A folding side table is propped by two jointed stays. This is the lower bar of each, 100,000 a year. Take the knee joint as the datum.

- Knee: 5 mm rivet, turning.
- Foot: 6 mm rivet on the chair's upright, 85 mm from the knee, turning.
- The upper bar lies flat beside it, 108 mm between its rivets. Locked, the knee is 2 degrees past straight.
- The upper bar's stop tab then meets this bar's edge. The tab spans 16.5 to 27.5 mm from the knee, and its face is 8.5 mm from the upper bar's centre line.
- A sprung dimple on the upper bar, 21 mm from the knee, has to drop 0.25 mm into this bar. It is 3.5 mm across at that depth.

5 kg at the table's edge can put 149 N of thrust on one stay. Expect rain, and fingers near the joint.

The stop tab gives the width. At 27.5 mm from the knee, 2 degrees moves this bar's edge 0.96 mm toward the tab, so an edge 7.5 mm from the centre line meets the 8.5 mm face. The bar is therefore 15 mm wide, with straight edges.

Thickness comes from buckling of the whole 193 mm stay under 149 N. At 2 mm it holds about 550 N; at 1.5 mm only about 235, which is little for a table that gets leaned on.

The holes are 5.2 mm at the knee and 6.2 mm at the foot, 0.2 over their rivets. A 4 mm hole at 21 mm takes the dimple with 0.25 mm all round, so the tab and not the dimple stops the knee.

It is a flat DC01 stamping, zinc plated, with fully round ends for the fingers' sake.

The model, in CadQuery:

```python
"""Lower stay. The knee is the origin."""

import cadquery as cq

RIVET = 6
SMALL_RIVET = 5
HOLE_PLAY = 0.2
HOLE, SMALL_HOLE = RIVET + HOLE_PLAY, SMALL_RIVET + HOLE_PLAY
STEEL = 2
BAR_W = 15
LOWER = 85
DETENT_AT, DETENT = 21, 4  # a hole in the lower bar
length = LOWER
width = BAR_W
holes = [(0, SMALL_HOLE), (DETENT_AT, DETENT), (LOWER, HOLE)]
t = STEEL

result = (
    cq.Workplane("XY")
    .center(length / 2, 0)
    .slot2D(length + width, width)
    .extrude(t / 2, both=True)
)
for x, d in holes:
    result = result.cut(
        cq.Workplane("XY").center(x, 0).circle(d / 2).extrude(t, both=True)
    )
```
